This part holds a track gearmotor in a mobile robot. Each robot has two, so we need ten a year.

Take the motor shaft's axis as datum. The gearhead has a 32 mm pilot, 4 mm long, and four M4 threads, 10 deep, on a 45 mm circle at 45 degrees to the horizontal. The part stands on four pillars at ±30 mm fore and aft and ±36 mm in height. Each pillar is 12 mm thick and ends in an 8 mm spigot, 7.5 long, with an M5 thread in it. A belt pulley runs between the pillars.

The gearhead delivers up to 14.4 N m, and the part takes up to half of the belt's 750 N pull. To tension the belt, the whole unit slides 4 mm each way, fore and aft. The floor is 47 mm below the datum, and a frame bar's face is 51 mm ahead. On that bar lies the electronics deck, whose edge is 42 mm ahead of the datum and 23 to 27 mm below it. It works inside the hull, where it is dry.

The shaft must stay square to the pillars, so the part is one flat plate: 8 mm 6061-T6, laser cut, with the fits bored afterwards. It is 76 x 88 mm with 8 mm corners. That leaves 3 mm above the floor, and 9 mm to the bar with the unit slid fully forward. But the deck is nearer: there a plain edge would reach 38 + 4 = 42 mm ahead and touch the deck's edge, with no gap left. So the front edge has a notch 3 mm deep, from 20 to 30 mm below the axis, which leaves 3 mm to the deck. The same notch above the axis, and both again at the rear, let the plate go in any way round, so one plate still serves both sides. The pillars keep their full seats.

The 32 mm bore centres the gearhead, and four 4.5 mm holes take its screws. The pillars' spigots enter four 8 mm bores, so shear goes through the spigots and not through screw threads. They lie 46.9 mm from the axis, so the motor's torque puts 14.4 / (4 x 0.0469) = 77 N on each. Half the belt pull adds 94 N.

At 8 mm the plate is 0.5 mm thicker than the spigots are long, so a washer and screw clamp the plate and not the spigot. The bores have 0.3 mm chamfers to lead the parts in.

The part in build123d (millimetres):

```python
"""Motor plate."""

import math
from build123d import *

SIDES = (1, -1)  # both ways from the axis
CLEAR = {3: 3.4, 4: 4.5, 5: 5.5, 6: 6.6, 8: 9}  # clearance holes
PLATE_LEAD_IN = 0.3


def polar(radius, angle, centre=(0, 0)):
    return centre[0] + radius * math.cos(math.radians(angle)), centre[1] + radius * math.sin(math.radians(angle))


def bolt_circle(diameter, count, start=0):
    return [polar(diameter / 2, start + 360 * k / count) for k in range(count)]


def corners(x, y):
    return [(i * x, j * y) for i in SIDES for j in SIDES]


MOTOR_PLATE = (76, 88)
MOTOR_PLATE_T = 8
MOTOR_PILOT_D = 32
MOTOR_BOLTS = bolt_circle(45, 4, 45)
PILLARS = corners(30, 36)
PILLAR_SPIGOT = (8, 7.5)
DECK_NOTCH = (6, 10, 2)  # width, height and corner radius; half of the width lies outside the plate
DECK_NOTCHES = corners(MOTOR_PLATE[0] / 2, 25)  # one clears the deck's edge, whichever way round the plate is


def mouths(part, *diameters):
    """The edges of a part's bores of these sizes."""
    return [e for e in part.edges().filter_by(GeomType.CIRCLE) if e.is_closed and any(abs(2 * e.radius - d) < 1e-6 for d in diameters)]


def motor_plate_blank():
    with BuildSketch() as blank:
        RectangleRounded(*MOTOR_PLATE, 8)
    return blank.sketch


def make_pillar_plate(bore):
    with BuildPart() as plate:
        extrude(motor_plate_blank(), amount=MOTOR_PLATE_T)
        Hole(bore / 2)
        with Locations(*PILLARS):
            Hole(PILLAR_SPIGOT[0] / 2)
        chamfer(mouths(plate, bore, PILLAR_SPIGOT[0]), PLATE_LEAD_IN)
    return plate.part


with BuildPart() as plate:
    add(make_pillar_plate(MOTOR_PILOT_D))
    with Locations(*MOTOR_BOLTS):
        Hole(CLEAR[4] / 2)
    with BuildSketch():
        with Locations(*DECK_NOTCHES):
            RectangleRounded(*DECK_NOTCH)
    extrude(amount=MOTOR_PLATE_T, mode=Mode.SUBTRACT)

result = plate.part
```
